In a servo motor's stator each coil side needs insulation from the iron, from the rotor and from the next coil. One piece serves one side of a coil: 24 a motor, 240,000 a year.

The tooth's flank is 16.8 mm high from tip to yoke and 76 mm long, with corners of 0.6 mm radius in the slot. The coil side against it is 15.3 high and 6.5 thick, seven wires by three. The wire is laid by a nozzle from the open side, so nothing may stand in its way until winding is done. At both ends of the stack plastic caps take over, and the insulation must reach past the iron.

Supply is 200 V from a pulsed drive. The wire can reach 146 °C, and the winding is rated class F.

Polyester film is rated for about 130 °C and drops out at 146 °C. Aramid paper bears class F heat, and at 0.25 mm it takes little of the slot.

The piece is a plain rectangle cut on a steel-rule die and creased warm along four lines. Its back sticks to the tooth's flank, and its two walls follow tip and yoke. Beyond them are two flaps, 7 and 14 mm long. They stand open while the coil is wound and are then folded over it. They overlap by 4.5 mm, so the coil side is closed all round by one piece.

The length is 81 mm, 2.5 mm past the iron at each end, so that no wire faces a bare edge. Next to the flank the folds have an inside radius of 0.5 mm, 0.75 outside, and so clear the slot's 0.6 mm corners. One flap's fold is rounder, 1.2 mm.

CAD program (CadQuery, mm):

```python
"""Slot liner."""

import cadquery as cq

STACK_L = 76
TOOTH_W = 15
TIP_X = 54.8
YOKE_X = 71.6
LINER_T, LINER_OVER, LINER_R, LINER_FOLD_R, SHORT_FLAP, LONG_FLAP = 0.25, 2.5, 0.5, 1.2, 7, 14
WIRE = 1.9
ENAMEL = 0.06
WIRE_PITCH = 2.22
LAYERS = 3
BOND = 0.03
FIRST_LAYER = TOOTH_W / 2 + LINER_T + BOND + WIRE / 2
LINER_HALF, LINER_L = (YOKE_X - TIP_X) / 2 - BOND - LINER_T / 2, STACK_L + 2 * LINER_OVER
FLAP_Y = FIRST_LAYER + (LAYERS - 1) * WIRE_PITCH + WIRE / 2 + ENAMEL + LINER_T / 2 - TOOTH_W / 2
OUTER_FLAP_Y = FLAP_Y + LINER_T + BOND
LINER_LINE = [(SHORT_FLAP - LINER_HALF, FLAP_Y), (-LINER_HALF, FLAP_Y, LINER_FOLD_R), (-LINER_HALF, LINER_T / 2, LINER_R),
              (LINER_HALF, LINER_T / 2, LINER_R), (LINER_HALF, OUTER_FLAP_Y, LINER_R), (LINER_HALF - LONG_FLAP, OUTER_FLAP_Y)]
OUTWARD = [(0, 1), (-1, 1), (-1, -1), (1, -1), (1, 1), (0, 1)]  # from each point of the line to the outside of the paper


def make_slot_liner():
    """Aramid paper all round one side of a coil. Its back, on y = 0, is stuck to the tooth; its flaps stand open for winding and are then
    folded over each other by 4.5 mm. So it parts the wire from iron and rotor, and two liners part the phases in each slot."""
    t = LINER_T / 2
    outer = [(p[0] + i * t, p[1] + j * t) for p, (i, j) in zip(LINER_LINE, OUTWARD)]
    inner = [(p[0] - i * t, p[1] - j * t) for p, (i, j) in zip(LINER_LINE, OUTWARD)]
    liner = cq.Workplane("XY").polyline(outer + inner[::-1]).close().extrude(LINER_L / 2, both=True)

    # The inside of each fold first, so that the paper never gets too thin for the outside
    for side, extra in ((inner, 0), (outer, LINER_T)):
        for (x, y), (_, _, radius) in zip(side[1:-1], LINER_LINE[1:-1]):
            liner = liner.edges("|Z").edges(cq.selectors.NearestToPointSelector((x, y, 0))).fillet(radius + extra)
    return liner


result = make_slot_liner()
```
